- Arm with claw, posed by a child, on the left shoulder of a floor toy.
- Datum: the shoulder axis and the outer face of the body's dome; outward is positive.
- The dome's wall is 1.6 mm thick, with a 5.65 mm hole on the axis.
- Inside, a 2 mm keeper plate bears on the arm's end at −2.85 mm. Its key slot is 1 mm deep, 4.45 mm across flats, within a 5.65 mm circle. A 2.3 × 8 mm tapping screw comes through it. An O-ring under the keeper brakes the arm with about 30 mN m.
- The claw should stop on its neighbours, about 14° up and 44° down. The horn's lower edge runs from 44 mm ahead and 16 above the axis to 39 ahead and 23 above, within 4 mm outboard of the datum. The ankle's top corner is 34 mm ahead and 34 below.
- The wheels stand 25 mm further out than the dome; stay inside that.
- 200,000 a year.

One hollow ABS moulding, open at the back, gives arm, claw and pivot together. It stands 16 mm out at the elbow, well inside the wheels.

The pivot is a 5.4 mm peg, 0.25 mm under its hole, that ends at −2.85 mm. Its last 1.15 mm has flats 4.2 mm apart, so the keeper turns with it and can't unscrew. Behind the keeper, 6 mm of screw bite into a 1.85 mm pilot, with 1.2 mm of plastic beside it at the flats and 1.8 mm elsewhere. Inside the arm the peg carries on as a post to the outer wall.

The arm's back stays 0.3 mm off the dome. Only three narrow ribs round the peg bridge that gap, so the rubbing faces are small and defined.

The ankle's corner lies 48.1 mm from the axis. A claw that reached 48.5 mm would catch it by only 0.4 mm. The peg's play and the mouldings' tolerances can use that up, and a push may then carry the claw past. So the lower corner at the claw's tip stands 1.5 mm ahead of the upper one, 50.0 mm from the axis. It overlaps the ankle by about 2 mm, and stops the arm there at about 42°, some 2° sooner than the brief's 44°, or under 2 mm at the tip. The tip's upper corner stays back at 48.5 mm: if it stood 2 mm further ahead, the edge above it would meet the horn at 12° instead of 14°.

CAD program (build123d, mm):

```python
"""Left arm. The toy faces -x, and the shoulder axis lies at x = 18, z = 63.

Heights run toward -y from the toy's middle plane; the dome's outer face is at 38.
"""

import math
from functools import cache
from build123d import *

WALL = 1.6
DRAFT = 1
BOSS_DRAFT = 0.6
ENGRAVE = 0.6  # depth of the elbow's slot and the wrist's ring
SIDE = Plane.XZ  # its height runs out of the left side
SHOULDER = (18, 63)
DOME = [(18.5, 20), (17.5, 29), (11, 38)]  # radius and height: its root, and the ends of its arc
DOME_Y = DOME[-1][1]
ARM_BACK = DOME_Y + 0.3
ARM_PLATES = [  # outline, height, bevel
    ([(4, 67), (14, 75.5), (34, 67.5), (40, 56), (39, 52), (27, 52.5), (13, 59), (7.5, 62)], 47.5, 1.8),
    ([(-6, 63), (11.5, 58.5), (13, 50.5), (10, 47), (-4.5, 47.5), (-9, 52)], 48, 0.9),
    ([(8, 57.5), (16, 57.5), (16, 51), (8, 50)], 45.5, 0.6),
    ([(-13.5, 57.5), (-7.5, 69.5), (-3.5, 66.5), (-2.5, 62), (-9, 53)], 48.5, 0.8),
    ([(-8.5, 56.5), (-15, 60.5), (-22.5, 59), (-32, 61.5), (-30.5, 64), (-26.5, 72), (-16, 74), (-7, 68.5)], 43.5, 1.5),  # the tip's lower corner lands on the ankle; the upper one stays back for the horn
    ([(-27.5, 61.5), (-25.5, 69), (-17, 71), (-7.5, 65.5), (-11, 58.5), (-17, 62.5), (-22.5, 60)], 48, 1.8),
]
ARM_CHANNELS = [[(7, 58.3), (15, 56.4), (15, 52.6), (8, 52)], [(-13.5, 62), (-11, 66), (-6.5, 65), (-9.8, 58.5)]]  # they join the plates' hollows
ARM_PANEL = [(9, 66.5), (15, 71.5), (30, 65.5), (13, 62.5)]
CLAW_GROOVES = [[(-27, 73), (-23, 67.5), (-25.5, 59)], [(-15.5, 75), (-17.3, 69), (-20.5, 58.5)]]
ELBOW, ELBOW_D, ELBOW_TOP_D, ELBOW_HEIGHT, ELBOW_SLOT = (19, 57.5), 21, 15.5, 54, (9, 2.4, -17)
WRIST, WRIST_D, WRIST_TOP_D, WRIST_HEIGHT, WRIST_RING = (-6, 57), 13, 10, 52, (7.6, 5.6)
ARM_RIBS = (90, 160, 340)
ARM_RIB_W = 1.3
PEG_D = 5.4
PEG_END = DOME_Y - WALL - 1.25
PEG_FLATS = 4.2
PILOT_D = 1.85


def inset(outline, by):
    """The outline moved inward, its corners mitred; by may give each side its own distance."""
    sides = list(zip(outline, [*outline[1:], outline[0]]))
    turn = math.copysign(1, sum(a[0] * b[1] - b[0] * a[1] for a, b in sides))
    normals = [Vector(a[1] - b[1], b[0] - a[0]).normalized() * turn for a, b in sides]
    steps = by if isinstance(by, list) else [by] * len(sides)
    corners = []
    for k, (x, y) in enumerate(outline):
        m, n, a, b = normals[k - 1], normals[k], steps[k - 1], steps[k]
        sine = m.cross(n).Z
        corners.append((x + (a * n.Y - b * m.Y) / sine, y + (b * m.X - a * n.X) / sine) if abs(sine) > 1e-6 else (x + a * m.X, y + a * m.Y))
    return corners


def lean(height, angle=DRAFT):
    return abs(height) * math.tan(math.radians(angle))


def stroke(path, width):
    """The outline of a band along a line of points."""
    points = [Vector(p) for p in path]
    normals = [Vector(a.Y - b.Y, b.X - a.X).normalized() for a, b in zip(points, points[1:])]
    across = [(m + n) * (width / 2 / (1 + m.dot(n))) for m, n in zip([normals[0], *normals], [*normals, normals[-1]])]
    edge = [p + w for p, w in zip(points, across)] + [p - w for p, w in zip(points, across)][::-1]
    return [(p.X, p.Y) for p in edge]


def ring(outline, height, plane=Plane.XY):
    return [plane.from_local_coords((u, v, height)) for u, v in outline]


def skinned(*rings):
    """A flat-faced solid through rings of corners."""
    faces = [rings[0], rings[-1]]
    for low, high in zip(rings, rings[1:]):
        faces += [(low[k - 1], low[k], high[k], high[k - 1]) for k in range(len(low))]
    return Solid(Shell([Face(Wire.make_polygon(corners)) for corners in faces]))


def prism(outline, start, end, plane=Plane.XY, draft=DRAFT):
    """The outline extruded from one height to another, narrowing by the draft."""
    return skinned(ring(outline, start, plane), ring(inset(outline, lean(end - start, draft)), end, plane))


def pin(at, d, start, end, plane=Plane.XY, draft=BOSS_DRAFT):
    """A round boss or hole of diameter d at its start, narrowing by the draft."""
    seat = Plane(plane.from_local_coords((*at, start)), x_dir=plane.x_dir, z_dir=plane.z_dir * math.copysign(1, end - start))
    if not draft:
        return Solid.make_cylinder(d / 2, abs(end - start), seat)
    return Solid.make_cone(d / 2, d / 2 - lean(end - start, draft), abs(end - start), seat)


def cone(at, d0, d1, start, end, plane=Plane.XY):
    return pin(at, d0, start, end, plane, math.degrees(math.atan((d0 - d1) / 2 / abs(end - start))))


def rib(outline, start=-1, end=45):
    """A rib inside the arm: it thickens toward the outer wall."""
    return prism(outline, start, end, SIDE, -BOSS_DRAFT)


def cut(*tools):
    add(list(tools), mode=Mode.SUBTRACT)


def slab(outline, start, end, bevel, plane=SIDE):
    """A drafted plate with a bevel round its top."""
    shoulder = end - math.copysign(bevel, end - start)
    return skinned(ring(outline, start, plane), ring(inset(outline, lean(shoulder - start)), shoulder, plane), ring(inset(outline, bevel + lean(end - start)), end, plane))


def polar(radius, angle, centre=(0, 0)):
    return centre[0] + radius * math.cos(math.radians(angle)), centre[1] + radius * math.sin(math.radians(angle))


def ray(centre, angle, start, end, width):
    """The outline of a bar that points away from a centre."""
    return stroke([polar(start, angle, centre), polar(end, angle, centre)], width)


@cache
def make_left_arm():
    with BuildPart() as hollow:
        add([slab(inset(outline, 1.3), ARM_BACK - 0.5, height - WALL, min(bevel, 1) / 2) for outline, height, bevel in ARM_PLATES])
        add([cone(ELBOW, ELBOW_D - 2.8, ELBOW_TOP_D - 2.8, ARM_BACK - 0.5, ELBOW_HEIGHT - WALL, SIDE), cone(WRIST, WRIST_D - 2.8, WRIST_TOP_D - 2, ARM_BACK - 0.5, WRIST_HEIGHT - WALL, SIDE)])
        add([prism(outline, ARM_BACK - 0.5, ARM_PLATES[1][1] - WALL, SIDE) for outline in ARM_CHANNELS])
        cut(pin(SHOULDER, PEG_D + 0.02, ARM_BACK - 1, ELBOW_HEIGHT, SIDE, -BOSS_DRAFT), *(rib(ray(SHOULDER, angle, 2, 15, ARM_RIB_W), ARM_BACK - 1, ELBOW_HEIGHT) for angle in ARM_RIBS))
    with BuildPart() as arm:
        add([slab(outline, ARM_BACK, height, bevel) for outline, height, bevel in ARM_PLATES])
        cut(prism(ARM_PANEL, ARM_PLATES[0][1] + 0.1, ARM_PLATES[0][1] - 0.4, SIDE, 30))
        under = [slab(outline, ARM_BACK, height - 0.3, bevel) for outline, height, bevel in ARM_PLATES[-2:]]
        cut(*(prism(stroke(line, 1.1), ELBOW_HEIGHT - 5, ARM_BACK + 2, SIDE).cut(*under) for line in CLAW_GROOVES))
        add([cone(ELBOW, ELBOW_D, ELBOW_TOP_D, ARM_BACK, ELBOW_HEIGHT - 0.8, SIDE), cone(ELBOW, ELBOW_TOP_D, ELBOW_TOP_D - 2, ELBOW_HEIGHT - 0.8, ELBOW_HEIGHT, SIDE)])
        add([pin(WRIST, WRIST_D, ARM_BACK, WRIST_HEIGHT - 2, SIDE), cone(WRIST, WRIST_D - 1, WRIST_TOP_D, WRIST_HEIGHT - 2, WRIST_HEIGHT, SIDE)])
        with BuildSketch(SIDE.offset(ELBOW_HEIGHT)):
            with Locations(ELBOW):
                SlotOverall(*ELBOW_SLOT)
        extrude(amount=-ENGRAVE, mode=Mode.SUBTRACT)
        with BuildSketch(SIDE.offset(WRIST_HEIGHT)):
            with Locations(WRIST):
                Circle(WRIST_RING[0] / 2)
                Circle(WRIST_RING[1] / 2, mode=Mode.SUBTRACT)
        extrude(amount=-ENGRAVE, mode=Mode.SUBTRACT)
        cut(hollow.part)
        add(pin(SHOULDER, PEG_D, ARM_BACK + 0.5, PEG_END, SIDE, 0))
        cut(*(prism(ray(SHOULDER, angle, PEG_FLATS / 2, PEG_D, PEG_D), PEG_END - 1, DOME_Y - WALL - 0.1, SIDE, 0) for angle in (0, 180)))
        add([prism(ray(SHOULDER, angle, 2, 7, ARM_RIB_W), ARM_BACK + 0.5, DOME_Y, SIDE, 0) for angle in ARM_RIBS])
        cut(pin(SHOULDER, PILOT_D, PEG_END, PEG_END + 14, SIDE))
    return arm.part


result = make_left_arm()
```
